An operator's console stands on a robot training table. This part is the skin that closes its front, sloping face and top.

- Datum: the front lower corner, measured rearward and up. The two side sheets, 307 mm apart inside, have corners at (0, 0), (0, 160), (123, 283), (149, 283) and (188, 244). The skin follows them and is welded to them, to a floor and to a back sheet that starts at the last corner.
- A removable control plate, 160 along the slope by 300 across, lies centred on the sloping face, held by four M3 screws at 140 x 286.
- From that centre, the devices behind it reach 66 mm up and down the slope and 128 mm to each side.
- The screws are undone for service, with no access to nuts.
- 100 a year.

The profile has four straight runs with a 45° turn between each, so one strip of sheet with three bends covers it. That leaves no seam on the faces the operator touches. The strip is 1.52 mm DC01, cut by laser, folded at an inner radius equal to its thickness, and 307 mm wide to fit between the sides.

The opening in the sloping face is 140 x 268 mm. It clears the devices by at least 4 mm along the slope and 6 mm across, and the control plate covers it by 10 and 16 mm.

Such thin sheet gives an M3 screw too few threads, so four 4.2 mm holes take pressed-in clinch nuts. They sit beyond the opening's ends, where a strip of about 19 mm remains. The holes keep square edges, which the nuts need to grip.

The part in build123d (millimetres):

```python
"""Console front, drawn where it stands on the table: the front lower corner lies at x = 857, z = 870; rearward is -x, up is +z and y runs across."""

import math
from functools import cache
from build123d import *

CLINCH = {3: (4.2, 6.3, 1.5), 4: (5.4, 7.9, 2)}  # self-clinching nuts: shank, body, height
TABLE = 870
SKIN = 1.52
CONSOLE = [(857, TABLE), (857, 1030), (734, 1153), (708, 1153), (669, 1114), (790, 993), (790, 940), (704, 940), (704, TABLE)]
CONSOLE_Y = (36, 346)
FACE_OPENING = (140, 268)
FACE_SCREWS = (140, 286)
AXES = {"X": Vector(1, 0, 0), "Y": Vector(0, 1, 0), "Z": Vector(0, 0, 1)}
CENTRE, CUT = [(0, 0)], Mode.SUBTRACT


def point(axis, w, u=0, v=0):
    return Vector({"X": (w, u, v), "Y": (u, w, v), "Z": (u, v, w)}[axis])


def corners(w, h, at=(0, 0)):
    return [(at[0] + i * w / 2, at[1] + j * h / 2) for i, j in ((-1, -1), (1, -1), (1, 1), (-1, 1))]


def outline(axis, w, points, r=0):
    """A closed outline across the axis at w, through corners (u, v) or (u, v, radius)."""
    spots, bends = [point(axis, w, *p[:2]) for p in points], []
    for k, p in enumerate(spots):
        radius, a, b = points[k][2] if len(points[k]) > 2 else r, (spots[k - 1] - p).normalized(), (spots[(k + 1) % len(spots)] - p).normalized()
        half = math.radians(a.get_angle(b)) / 2
        bends.append((p + a * radius / math.tan(half), p + (a + b).normalized() * (radius / math.sin(half) - radius), p + b * radius / math.tan(half)) if radius else (p,))
    edges = []
    for bend, following in zip(bends, bends[1:] + bends[:1]):
        edges += [Edge.make_three_point_arc(*bend)] if len(bend) > 1 else []
        edges += [Edge.make_line(bend[-1], following[0])] if (bend[-1] - following[0]).length > 1e-6 else []
    return Wire(edges)


def prism(axis, a, b, points, r=0, mode=Mode.ADD):
    """Extrudes an outline along the axis from a to b."""
    extrude(Face(outline(axis, a, points, r)), b - a, dir=AXES[axis], mode=mode)


def pad(axis, a, b, w, h, at=CENTRE, r=0, mode=Mode.ADD):
    """Extrudes a rectangle with corner radius r at each place."""
    extrude([Face(outline(axis, a, corners(w, h, p), r)) for p in at], b - a, dir=AXES[axis], mode=mode)


def turned(axis, profile, at=CENTRE, mode=Mode.ADD):
    """Revolves a profile of (radius, place along the axis[, corner radius]) about each place."""
    solid = Solid.revolve(Face(outline("Y", 0, profile)), 360, Axis.Z)
    add([Plane(point(axis, 0, *p), z_dir=AXES[axis]) * solid for p in at], mode=mode)


def rod(axis, d, a, b, at=CENTRE, mode=Mode.ADD):
    turned(axis, [(0, a), (d / 2, a), (d / 2, b), (0, b)], at, mode)


def bore(axis, d, a, b, at=CENTRE):
    rod(axis, d, a, b, at, CUT)


def folded(axis, a, b, path, t):
    """Sheet of thickness t, to the left of an open path, bent at an inner radius of t and running from a to b."""
    spots = [Vector(*p) for p in path]
    ways = [(q - p).normalized() for p, q in zip(spots, spots[1:])]
    near, far = [], []
    for p, before, after in zip(spots, ways[:1] + ways, ways + ways[-1:]):
        mean, turn = (before + after).normalized(), before.cross(after).Z
        q = p + Vector(-mean.Y, mean.X) * (t / mean.dot(after))
        radii = (0, 0) if abs(turn) < 1e-6 else (2 * t, t) if turn > 0 else (t, 2 * t)
        near.append((p.X, p.Y, radii[0]))
        far.append((q.X, q.Y, radii[1]))
    prism(axis, a, b, near + far[::-1])


def break_edges(sheet, size, t=SKIN, shortest=0):
    """Chamfers the outline and openings of a sheet of thickness t, on both sides. Round holes keep their square edges, which clinch studs and nuts need."""
    normals = {}
    for face in sheet.faces():
        for edge in face.edges():
            normals.setdefault(edge, []).append(face.normal_at(edge @ 0.5))
    if size:
        chamfer([edge for edge, sides in normals.items() if abs(sides[0].dot(sides[-1])) < 0.1 and not edge.is_closed and abs(edge.length - t) > 0.01 and edge.length > shortest], size)


@cache
def flat_plate(w, h, t, r=2, holes=(), edge=0):
    """A plate on z = 0; holes: (diameter, places)."""
    with BuildPart() as plate:
        pad("Z", 0, t, w, h, r=r)
        break_edges(plate, edge, t)
        for d, at in holes:
            bore("Z", d, 0, t, at)
    return plate.part


CONSOLE_IN = (CONSOLE_Y[0] + SKIN, CONSOLE_Y[1] - SKIN)
CONSOLE_FACE = Plane(((CONSOLE[1][0] + CONSOLE[2][0]) / 2, sum(CONSOLE_Y) / 2, (CONSOLE[1][1] + CONSOLE[2][1]) / 2), x_dir=(1, 0, -1), z_dir=(1, 0, 1))


@cache
def make_console_front():
    with BuildPart() as skin:
        folded("Y", *CONSOLE_IN, CONSOLE[:5], SKIN)
        add(CONSOLE_FACE * Pos(0, 0, -2) * flat_plate(*FACE_OPENING, 3, 3), mode=CUT)
        add([CONSOLE_FACE * Pos(u, v, -2) * Solid.make_cylinder(CLINCH[3][0] / 2, 3) for u, v in corners(*FACE_SCREWS)], mode=CUT)
    return skin.part


result = make_console_front()
```
